At each end of a laser cutter's long travel, two shock absorbers catch the gantry. Design the piece that holds one absorber on the bed.

Measure from the absorber's axis, which runs level along the bed. The bed tube's flat top, which can be welded to, lies 30 mm below it. A guide seat stands 27 mm to one side and the table frame 43 mm to the other. The gantry's saddle passes overhead, 35 mm above the axis. Oil pipes under it reach down to 25 mm above the axis, and the folds of the bellows at either end of it to 23.5 mm. The absorber has an M25x1.5 body, 145 mm long overall, with a lock nut 32 mm across flats. Its button has to stand 45 mm ahead of the piece, and this reach must be adjustable.

In the worst crash the absorber pushes back with 12 kN along its axis. The yearly need is 480.

A length of 40 mm square S235 bar, 50 mm long and standing on end, does the job with one tapped hole. It reaches 30 mm down to the tube and 20 mm above the axis, so the saddle clears it by 15 mm, the oil pipes by 5 mm and the bellows by 3.5 mm. It can't be made taller. The guide seat is 7 mm away.

The M25x1.5 thread runs through the full 40 mm. Turning the absorber sets its reach, and the nut locks it against the back. The hole leaves 7.5 mm of wall at each side and above.

The 12 kN acts 30 mm over the weld: 360 N m on a 40 x 40 mm foot, or 34 MPa in bending. A 15 mm upright plate of the same width would see 240 MPa and give less thread. Sawing, drilling and tapping are the only steps before it is welded and painted.

The model, in CadQuery:

```python
"""Stop block."""

import cadquery as cq

BED_TOP = 550
BUFFER_THREAD = 25
BUFFER_Z = 580
STOP = 40

bottom = BED_TOP - BUFFER_Z
top = STOP / 2

result = (
    cq.Workplane("XZ")
    .center(0, (bottom + top) / 2)
    .rect(STOP, top - bottom)
    .extrude(STOP)
    .cut(cq.Workplane("XZ").circle(BUFFER_THREAD / 2).extrude(STOP))
)
```
